At the rear of each rubber track on a small indoor robot, a free-running wheel returns the track. Please design it.

It turns on a fixed brass sleeve, 6 mm in diameter, that stands out from the body's wall. Measured from that wall, a loose nylon spacer, 12 mm across, fills the first 6 mm, and an 8 mm flange on the sleeve begins at 19 mm. The wheel must run between the two without binding.

The track's middle lies at 13.5 mm. Its 18 mm wide band bears on a 52 mm diameter, and carries inner teeth 3 mm high that are 2.8 mm wide at the root. They must keep the track in line during turns. The wheel isn't driven.

Load is up to 5 N and speed up to 240 rpm, with no lubrication by the customer. We use 6,000 a year.

The bearing duty decides whether this wheel needs a bush. The bore is 12.4 mm long but tapers open from its middle, so until it beds in the sleeve bears on one half at most. On 6.2 mm, 5 N gives at least 5/(6 x 6.2) = 0.13 MPa, at a rubbing speed of 0.08 m/s. Plain ABS on brass will do, so the wheel is a single injection moulding.

The bore is 6.15 mm in the middle and opens slightly toward both ends, because two drafted core pins meet there. The hub leaves 0.3 mm to the spacer and 0.3 mm to the flange. The flange sits in a 13 mm recess.

The groove is 3.2 mm wide at the mouth, 2.6 mm at the floor and 3.2 mm deep. That leaves the teeth 0.2 mm at each flank and beneath. Its flanks are nearly square, so a side load hardly lifts the track. It has no bars, since the track turns the wheel by friction, and two slides can form it. The rim is 15 mm wide, on fourteen spokes and a 2.2 mm web. The rim's notches and the hub's slot have no working part.

CAD program (CadQuery, mm):

```python
"""Idler wheel. It runs on the brass sleeve, here called the collar; its bore is narrowest in the middle.

z = 0 is the middle of the rim, 13.5 mm from the body's wall, and z points away from the wall.
"""

import math
import cadquery as cq

BOTH = (1, -1)
DRAFT = 1  # degrees, on all mouldings
PIN_DRAFT = 0.6  # in their bores
SLOPE, PIN_SLOPE = (math.tan(math.radians(angle)) for angle in (DRAFT, PIN_DRAFT))
TRACK_X = 63.5  # middle of each track, from the body's middle
BODY_W = 100
WHEEL_D, WHEEL_W, RIM_BORE, WEB = 52, 15, 43, 2.2
ROOT_R, SMALL_ROOT_R = 1, 0.5  # in the inside corners
RIM_EDGE, HUB_EDGE = 0.6, 0.7
GROOVE_W, GROOVE_FLOOR_W, GROOVE_DEPTH = 3.2, 2.6, 3.2  # its flanks are nearly square, so that a side load doesn't lift the track
NOTCHES, NOTCH_W, NOTCH_FLOOR_W, NOTCH_DEPTH, NOTCH_R = 8, 4.8, 3.6, 2, 0.7
SPOKES, SPOKE_T, SPOKE_AT_HUB, SPOKE_AT_RIM, SPOKE_BLEND = 14, 1.9, 6, 3.8, 4
POCKET_NOSE, POCKET_CORNER, LEDGE = 1.4, 1.3, 0.2  # the pockets between the spokes are round at the hub, and end in the blends of hub and rim
HUB_D, HUB_BORE, HUB_TIP, HUB_BACK = 17.5, 13, 12, WHEEL_W / 2
HUB_SLOT_W, HUB_SLOT_DEPTH = 4, 3.5
BOSS_D = 10  # inside the hub
END_PLAY = 0.3  # of the idler, on each side
SPACER_L = 6
BOSS_END = TRACK_X - BODY_W / 2 - END_PLAY
IDLER_BOSS_END = BOSS_END - SPACER_L
COLLAR_LONG = 20
COLLAR_D = 6
FLANGE_T = 1
WHEEL_BORE = COLLAR_D + 0.15
RECESS_Z = BODY_W / 2 + COLLAR_LONG - FLANGE_T - END_PLAY - TRACK_X  # floor of the hub's recess


def spoke_pocket():
    """The room between two spokes, on the y axis, from the back up to the web; all its corners are rounded."""
    depth, angle = HUB_TIP - WEB / 2, math.pi / SPOKES
    apex = (SPOKE_T / 2 - HUB_TIP * SLOPE) / math.sin(angle)
    far = [(s * WHEEL_D * math.sin(angle), apex + WHEEL_D * math.cos(angle)) for s in BOTH]
    mouth = (
        cq.Sketch()
        .polygon([(0, apex), *far, (0, apex)])
        .circle(RIM_BORE / 2 + depth * SLOPE, mode="i")
        .vertices("<Y").fillet(POCKET_NOSE + depth * SLOPE).reset()
        .vertices(">Y").fillet(POCKET_CORNER + depth * SLOPE).reset()
    )
    return (
        cq.Workplane("XY", origin=(0, 0, -HUB_TIP))
        .placeSketch(mouth)
        .extrude(depth, taper=DRAFT)
        .faces(">Z").edges().fillet(ROOT_R)
    )


def rim_notch():
    """One notch, on the x axis, from the rim's back up to the groove; it narrows by its draft."""
    sections = []
    for z in (-WHEEL_W / 2, -GROOVE_FLOOR_W / 4):
        inset = (z + WHEEL_W / 2) * SLOPE
        floor_x, floor_y = WHEEL_D / 2 - NOTCH_DEPTH + inset, NOTCH_FLOOR_W / 2 - inset
        mouth_x, mouth_y = WHEEL_D / 2 + 0.5 + inset, NOTCH_W / 2 - inset
        section = (
            cq.Sketch()
            .polygon([(floor_x, -floor_y), (mouth_x, -mouth_y), (mouth_x, mouth_y), (floor_x, floor_y), (floor_x, -floor_y)])
            .vertices("<X").fillet(NOTCH_R).reset()
        )
        sections.append(section.moved(cq.Location(cq.Vector(0, 0, z))))
    return cq.Workplane("XY").placeSketch(*sections).loft(ruled=True)


def wheel_body(boss_end):
    """Rim, spokes and hub, without a bore."""
    r, half, rim = WHEEL_D / 2, WHEEL_W / 2, RIM_BORE / 2 + LEDGE
    hub, recess, boss, floor = HUB_D / 2, HUB_BORE / 2, BOSS_D / 2, RECESS_Z - WEB
    lean = lambda height: height * SLOPE
    # Each side, from the hub: the spokes slope down to the rim, and the rim runs over its land into the groove. Points are (radius, height, rounding).
    side = [(rim, SPOKE_AT_RIM, ROOT_R), (rim + lean(half - SPOKE_AT_RIM), half, RIM_EDGE), (r - lean(half), half, RIM_EDGE),
            (r, GROOVE_W / 2, 0), (r - GROOVE_DEPTH, GROOVE_FLOOR_W / 2, SMALL_ROOT_R)]
    outline = [
        (0, RECESS_Z, 0), (recess, RECESS_Z, ROOT_R), (recess + lean(HUB_TIP - RECESS_Z), HUB_TIP, HUB_EDGE), (hub - lean(HUB_TIP), HUB_TIP, HUB_EDGE),
        (hub - lean(SPOKE_AT_HUB), SPOKE_AT_HUB, SPOKE_BLEND), *side, *[(x, -z, radius) for x, z, radius in reversed(side)],
        (hub - lean(SPOKE_AT_HUB), -SPOKE_AT_HUB, ROOT_R), (hub - lean(HUB_BACK), -HUB_BACK, 0), (recess + lean(HUB_BACK + floor), -HUB_BACK, 0),
        (recess, floor, HUB_EDGE), (boss, floor, HUB_EDGE), (boss - lean(boss_end + floor), -boss_end, 0), (0, -boss_end, 0),
    ]
    points = [(x, z) for x, z, _ in reversed(outline)]
    section = cq.Sketch().polygon([*points, points[0]])
    for x, z, radius in outline:
        if radius:
            section = section.vertices(cq.selectors.NearestToPointSelector((x, z, 0))).fillet(radius).reset()
    wheel = cq.Workplane("XZ").placeSketch(section).revolve(360, (0, 0, 0), (0, 1, 0))

    pocket, notch = spoke_pocket(), rim_notch()
    for turn in (0, 180):  # from both sides: pockets that leave the spokes on a web, and notches across the lands
        for tool, count, start in ((pocket, SPOKES, 0), (notch, NOTCHES, 180 / NOTCHES)):
            turned = tool.rotate((0, 0, 0), (0, 1, 0), turn).val()
            wheel = wheel.cut(
                cq.Workplane("XY").polarArray(0, start, 360, count).eachpoint(lambda loc: turned.moved(loc))
            )
    return (
        wheel.copyWorkplane(cq.Workplane("XY", origin=(hub, 0, HUB_TIP)))  # slot in the hub's tip
        .rect(6, HUB_SLOT_W)
        .cutBlind(-HUB_SLOT_DEPTH, taper=2 * DRAFT)
    )


def collar_bore(z, depth):
    """A drafted bore for a collar, with a lead-in; it opens upward at z."""
    mouth = WHEEL_BORE / 2 + depth * PIN_SLOPE
    return (
        cq.Workplane("XZ")
        .polyline([(0, z), (0, z - depth), (WHEEL_BORE / 2, z - depth), (mouth, z - 0.3), (mouth + 0.3, z)])
        .close()
        .revolve(360, (0, 0, 0), (0, 1, 0))
    )


depth = (RECESS_Z + IDLER_BOSS_END) / 2
result = (
    wheel_body(IDLER_BOSS_END)
    .cut(collar_bore(RECESS_Z, depth))
    .cut(collar_bore(IDLER_BOSS_END, depth).rotate((0, 0, 0), (1, 0, 0), 180))
)
```
